The hub of a six-armed cargo drone has an opening in its upper plate. This part closes it and carries the flight electronics, so that they lift out as one unit.

Datum: hub centre, on the plate's top face; the arms point to 0°, 60° and so on.

- Opening: hexagon, 210 mm across flats, flats toward the arms, corners rounded to 30 mm.
- Six M3 threaded posts under the plate, on a 125 mm radius at 30°, 90° and so on. The arms must stay clamped when this part is off.
- Five modules, 280 g in all, held by foam tape. The largest is 54 × 72 mm, at the centre; the others stand round it, out to a radius of 108 mm.
- Cables up to 4 mm thick, with plugs, pass down between the modules.
- Room: inside a 135 mm radius.
- Dry, under a dome; flight vibration.
- 150 a year.

The load is under 3 N, so stiffness and access decide the shape. I cut it flat from 2 mm 5052 sheet and paint it. No bends are needed, and the modules get a level face.

The outline is a hexagon 234 mm across flats, which laps the opening by at least 12 mm. Its corners reach out over the six posts, so six M3 clearance holes there hold the cover with screws of its own. The arm clamps are not touched when it comes off.

Six slots, one toward each arm, let the cables down. Each is 28 mm wide and runs from 54 to 102 mm radius, which passes a plug as well as its cable. They lie mostly between the modules, and their outer ends stop 3 mm inside the plate's opening, so no cable rubs on the plate below. The slots' own cut edges would chafe the cables in flight, so a nylon edge strip is glued round the inside of each slot before the cables go in. 15 mm of sheet is left outside each slot.

The model, in OpenSCAD:

```openscad
// Deck cover. It lifts off by the posts' six screws, and the arms stay bolted between the plates.

$fn = 96;

CLEAR_3 = 3.4;
POST_R = 125;
HATCH_R = 105;
HATCH_LAP = 12;
HATCH_T = 2;
WINDOW_R = [68, 88];  // cable slots: radii to the centres of their round ends
WINDOW_W = 28;        // and width

SIDES = [30:60:330];

// With a flat toward each arm.
module hexagon(to_flat, corner) {
    offset(r = corner)
        rotate(30)
            circle(r = (to_flat - corner) / cos(30), $fn = 6);
}

module window() {
    hull()
        for (r = WINDOW_R)
            translate([r, 0])
                circle(d = WINDOW_W);
}

linear_extrude(height = HATCH_T)
    difference() {
        hexagon(HATCH_R + HATCH_LAP, 8);

        for (a = SIDES)
            rotate(a)
                translate([POST_R, 0])
                    circle(d = CLEAR_3);

        for (a = [0:60:300])
            rotate(a)
                window();
    }
```
